This beam carries a crane-hung glass lifter from its tilt joint out to the crane's bail. Take the tilt pin's centre as datum, "along" toward the bail and "out" away from the glass.

Near end: it is joined to a sloping foot. The foot's end face is centred 95.5 mm along and 102.5 mm out, 60 mm wide and 57.7 mm tall, and its normal points 17 degrees outward from "along". Far end: it meets a cap 55 mm wide, whose face crosses the same 102.5 mm line at 378 mm along, with its normal 35 degrees outward.

Instruments turning underneath reach 60 mm out. Nothing may stand beyond 130 mm out. The hook pulls 4.6 kN and bends the near end with 0.7 kN·m. Outdoor use, 150 a year.

Both joints lie on one straight line, so a sawn length of tube does the job with no bending. I use 55 x 55 x 4 mm square tube in S355, which welds well. Its section modulus is about 12,100 mm³, so 0.7 kN·m gives 58 MPa. That leaves a wide margin for crane jerks and for the welds at both ends.

The near end is sawn at 17 degrees. The cut face is then 57.5 mm tall, which matches the foot's 57.7 mm, and the foot stands 2.5 mm wider on each side as a ledge for the fillet weld. The far end is sawn at 35 degrees to lie flat on the cap, flush with its sides.

The underside runs 75 mm out, 15 mm clear of the instruments, and the top is at 130 mm. The tube is zinc-plated against the weather.

The part in OpenSCAD (millimetres):

```openscad
// Lifting arm. x runs along from the tilt pin's centre and z runs out; z = 0 is the tube's centreline, 102.5 mm out from the pin.
//
// TILT_Z and LIFT_TOP are heights above the glass, which lies 90 mm inward of the pin.

$fn = 96;

TILT_Z = 90;
FOOT_H = 50;
FOOT_ANGLE = 47;
FOOT_MITRE = 30;
LIFT_WALL = 4;
LIFT_R = 7;
LIFT = 55;
LIFT_TOP = 220;
LIFT_TO = 378;
LIFT_END_ANGLE = 35;
FOOT_TOP_L = (LIFT_TOP - TILT_Z - FOOT_H / 2 * cos(FOOT_ANGLE)) / sin(FOOT_ANGLE);
LIFT_MITRE = FOOT_ANGLE - FOOT_MITRE;
LIFT_FROM = FOOT_TOP_L * cos(FOOT_ANGLE) - FOOT_H / 2 * sin(FOOT_ANGLE) + LIFT / 2 * tan(LIFT_MITRE);

eps = 1;

module rounded_rectangle(w, h, r) {
    offset(r = r)
        square([w - 2 * r, h - 2 * r], center = true);
}

module box_section(w, h, wall, r) {
    difference() {
        rounded_rectangle(w, h, r);
        rounded_rectangle(w - 2 * wall, h - 2 * wall, r - wall);
    }
}

// A point on a sawn end, in the xz plane; the cut moves by tan(bevel) with z.
function cut_end(x, z, bevel) = [x + z * tan(bevel), z];

module arm() {
    z = LIFT / 2 + eps;
    intersection() {
        rotate([90, 0, 90])
            linear_extrude(LIFT_TO + LIFT)
                box_section(LIFT, LIFT, LIFT_WALL, LIFT_R);
        rotate([90, 0, 0])
            linear_extrude(LIFT + 2 * eps, center = true)
                polygon([
                    cut_end(LIFT_FROM, -z, -LIFT_MITRE),
                    cut_end(LIFT_TO, -z, -LIFT_END_ANGLE),
                    cut_end(LIFT_TO, z, -LIFT_END_ANGLE),
                    cut_end(LIFT_FROM, z, -LIFT_MITRE)
                ]);
    }
}

arm();
```
